A robot's lift is driven through a rotary ball screw nut that hangs with its end down, and this pulley turns it. Heights run up from the nut's end face. The end is 36 mm in diameter and 19 long, up to a fixed ring, with six M3 threads on 27 mm, and a 16 mm shaft passes through. A 9 mm wide 3GT belt runs with its middle at +12, from a 36-tooth motor pulley at 4 to 3. During assembly the belt hangs slack on this pulley until the motor is in. Just below, another pulley turns separately: its rim ends at +4.8 round a 40 mm recess, whose floor lies at −3.5. Both pulleys turn inside a fixed housing of 52 mm bore, with a window toward the motor for the belts. The peak lift force of 390 N on a 16 mm lead asks about 1 N m. The shop cuts no belt teeth; 200 a year.

The ratio asks for 48 teeth, and ready-toothed 6061 bar supplies them without any tooth cutting. The piece is sawn off, turned and drilled.

The screws are at the nut's lower end and the belt well above it, so the pulley is a deep cup. It slides 18.1 mm up the nut's end and stops 0.9 short of the fixed ring. Six countersunk M3 screws hold its 2.5 mm web, which has an 18 mm hole for the shaft. Below the teeth and their flange only a 39 mm boss remains, with a 1.5 mm wall. It turns in the other pulley's recess with 0.5 mm all round. That wall is enough for 1 N m.

A slack belt would slide off downward, so the teeth end on a 41 mm spigot for a bought flange, 49 mm across and 0.8 thick. The spigot's edge is staked over it, which needs no screws in the little height there. The upper end stays open, so the belt can be laid on from there.

The part in FreeCAD (millimetres):

```python
"""Screw pulley."""

import math
import FreeCAD as App
import Part
from FreeCAD import Vector

LEAD_IN = 0.5
PLAY = 0.04  # comes off a spigot's diameter
THREADS = {3: (0.5, 3.4), 4: (0.7, 4.5), 5: (0.8, 5.5), 12: (1.75, 13.5)}
SUNK_HEAD = 6.72  # ISO 10642 M3
NUT_END, NUT_END_PCD, NUT_END_SCREWS = 36, 27, 6
SCREW_NUT_Z = 192
PITCH = 3
BELT_LAND = 0.38
GAP_R, GAP_DEPTH, GAP_FLANK, TOOTH_R = 0.9, 1.25, 9, 0.3  # the 3GT groove of every pulley: round bottom, depth, flank angle, rounded tips
NUT_TEETH = 48
LIFT_BELT_W, LIFT_BELT_Z = 9, 204
PULLEY_SIDE, OPEN_SIDE = 0.65, 1.1  # from a belt's edge to a flange, and to the end of the full teeth where there is none
SCREW_FLANGE_SEAT = 41
RIM_FLANGE_T = 0.8
STAKE_W = 0.4
STAKE_H = 0.5
WEB_T, WEB_BORE, WEB_BOSS = 2.5, 18, 39
SCREW_WEB_Z = SCREW_NUT_Z - WEB_T
SCREW_TEETH = [LIFT_BELT_Z - SCREW_WEB_Z + edge for edge in (-LIFT_BELT_W / 2 - PULLEY_SIDE, LIFT_BELT_W / 2 + OPEN_SIDE + LEAD_IN)]


def polar(r, degrees):
    return r * math.cos(math.radians(degrees)), r * math.sin(math.radians(degrees))


def bolt_circle(d, count):
    """Points on a circle, evenly spaced."""
    return [polar(d / 2, 360 * k / count) for k in range(count)]


def section(points):
    """A half section (r, z), to revolve about z."""
    return Part.Face(Part.makePolygon([Vector(r, 0, z) for r, z in points + points[:1]]))


def clear(m):
    return THREADS[m][1] / 2


def pitch_r(teeth):
    return teeth * PITCH / (2 * math.pi)


def tip_r(teeth):
    return round(pitch_r(teeth) - BELT_LAND, 2)


def toothed(teeth):
    """The section of a 3GT pulley; the first groove lies on +x."""
    r = tip_r(teeth)
    centre = Vector(r + GAP_R - GAP_DEPTH, 0, 0)
    along = Vector(*polar(1, GAP_FLANK), 0)
    across = Vector(*polar(1, GAP_FLANK + 90), 0)

    # The rounded tip touches both the flank and the tip circle
    start = centre + across * (GAP_R + TOOTH_R)
    b = start.dot(along)
    tip_centre = start + along * (math.sqrt(b**2 - start.dot(start) + (r - TOOTH_R) ** 2) - b)
    radial = tip_centre * (1 / tip_centre.Length)
    middle = radial - across
    middle.normalize()

    # One side of the groove, from its round bottom out to the tip circle
    side = [
        centre + across * GAP_R,
        tip_centre - across * TOOTH_R,
        tip_centre + middle * TOOTH_R,
        tip_centre + radial * TOOTH_R,
    ]
    groove = [Vector(p.x, -p.y, 0) for p in reversed(side)] + [Vector(r - GAP_DEPTH, 0, 0)] + side

    edges = []
    for k in range(teeth):
        turn = App.Rotation(Vector(0, 0, 1), 360 * k / teeth)
        following = App.Rotation(Vector(0, 0, 1), 360 * (k + 1) / teeth)
        p = [turn.multVec(v) for v in groove]
        land = Vector(*polar(r, 360 * (k + 0.5) / teeth), 0)
        edges += [
            Part.Arc(p[0], p[1], p[2]).toShape(),
            Part.LineSegment(p[2], p[3]).toShape(),
            Part.Arc(p[3], p[4], p[5]).toShape(),
            Part.LineSegment(p[5], p[6]).toShape(),
            Part.Arc(p[6], p[7], p[8]).toShape(),
            Part.Arc(p[8], land, following.multVec(groove[0])).toShape(),
        ]
    return Part.Face(Part.Wire(edges))


def flanged_rim(seat, teeth, low, high):
    """Half section of a rim from the end of its flange's spigot up; the teeth begin at low. Staking turns the spigot's edge out over the flange."""
    r, under = (seat - PLAY) / 2, low - RIM_FLANGE_T
    outer, edge = tip_r(teeth) + LEAD_IN, 2 * LEAD_IN
    end = under - STAKE_H
    stake = [(r - 0.1 - 2 * STAKE_W, end), (r - 0.1 - STAKE_W, under), (r - 0.1, end), (r + STAKE_W, end), (r + STAKE_W, under), (r, under)]
    return [*stake, (r, low), (outer, low), (outer, high - edge), (outer - edge, high)]


def nut_pulley_cup(height):
    """From the mouth of the cup that fits the nut's end, down to the web's outer face at z = 0."""
    return [(NUT_END / 2 + LEAD_IN, height), (NUT_END / 2, height - LEAD_IN), (NUT_END / 2, WEB_T), (WEB_BORE / 2, WEB_T), (WEB_BORE / 2, 0)]


rim = flanged_rim(SCREW_FLANGE_SEAT, NUT_TEETH, *SCREW_TEETH)

low, high = rim[0][1], rim[-1][1]
step = WEB_BOSS / 2
wheel = toothed(NUT_TEETH).extrude(Vector(0, 0, high))
body = section([(step, 0), (step, low), *rim, *nut_pulley_cup(high)]).revolve(Vector(0, 0, 0), Vector(0, 0, 1), 360)
pulley = wheel.common(body)

for x, y in bolt_circle(NUT_END_PCD, NUT_END_SCREWS):
    pulley = pulley.cut(Part.makeCylinder(clear(3), 2 * WEB_T, Vector(x, y, 0)))
    # 90 degree countersink, open at the web's outer face
    pulley = pulley.cut(Part.makeCone(SUNK_HEAD / 2, 0, SUNK_HEAD / 2, Vector(x, y, 0)))

result = pulley.removeSplitter()
Part.show(result)
```
